Our tracked sprayer drives by radio, so sooner or later it will nose into a post. Design the bar that protects the control box on its front. Two identical bars go on each machine, one above the other, 600 a year in all.

It is welded to two 30 mm square steel pads in one upright plane, centred 460 mm left and right of the middle. From that plane the box's buttons stand 87 mm forward, and its lid, 744 mm wide, must move another 34 mm forward before it drops out. The aerial on the lid stands 179 mm forward, and is unscrewed first. Stay within 200 mm of the plane and 1,000 mm overall width. If the machine pushes on at its rated pull, one bar gets 1.5 kN in the middle. It lives outdoors and gets scraped.

A single U of round tube does this with two bends and no joints, and a round bar slides off bark and posts better than an edged one. It is S235 tube, 26 mm across with a 2 mm wall, which fits on the 30 mm pads with room for a weld all round.

The centreline reaches 174 mm forward, so the inside is at 161 mm. The lid needs 121 mm, which leaves 40 mm. The bends have a 100 mm radius, almost four diameters, so the thin wall shouldn't wrinkle, and they still pass outside the lid's corners.

The bar's front is at 187 mm, 8 mm ahead of the aerial and still within the 200 mm. For the lid alone, legs 25 mm shorter would do, but they would put the front at 162 mm. The aerial would then stick out 17 mm past it, and a post could break it.

With stiff feet, 1.5 kN in the middle gives a moment of about 1,500 × 920 / 7.36 = 188 N·m. The section modulus is 841 mm³, so that is 223 MPa, just under yield. A harder hit will bend the bar. I accept that, since it spares the box.

The part in FreeCAD (millimetres):

```python
"""Bumper."""

import math

import FreeCAD as App
import Part
from FreeCAD import Vector

SHEET = 3.04
TUBE_WALL = 2
BED = 30
BED_HALF = 475
BED_X = (-633, 740)
BED_Y = BED_HALF - BED / 2
BUMPER_D, BUMPER_Y, BUMPER_X, BUMPER_BEND = 26, BED_Y, (BED_X[1] + SHEET, 917), 100  # its front stands ahead of the aerial

reach = BUMPER_X[1] - BUMPER_X[0]
bend_x = reach - BUMPER_BEND
bend_y = BUMPER_Y - BUMPER_BEND
mid = BUMPER_BEND * math.sqrt(0.5)

path = Part.Wire([
    Part.LineSegment(Vector(0, -BUMPER_Y, 0), Vector(bend_x, -BUMPER_Y, 0)).toShape(),
    Part.Arc(Vector(bend_x, -BUMPER_Y, 0), Vector(bend_x + mid, -bend_y - mid, 0), Vector(reach, -bend_y, 0)).toShape(),
    Part.LineSegment(Vector(reach, -bend_y, 0), Vector(reach, bend_y, 0)).toShape(),
    Part.Arc(Vector(reach, bend_y, 0), Vector(bend_x + mid, bend_y + mid, 0), Vector(bend_x, BUMPER_Y, 0)).toShape(),
    Part.LineSegment(Vector(bend_x, BUMPER_Y, 0), Vector(0, BUMPER_Y, 0)).toShape(),
])


def rod(radius):
    profile = Part.Wire(Part.Circle(Vector(0, -BUMPER_Y, 0), Vector(1, 0, 0), radius).toShape())
    return path.makePipeShell([profile], True, False)


bumper = rod(BUMPER_D / 2).cut(rod(BUMPER_D / 2 - TUBE_WALL))

result = bumper
Part.show(result)
```
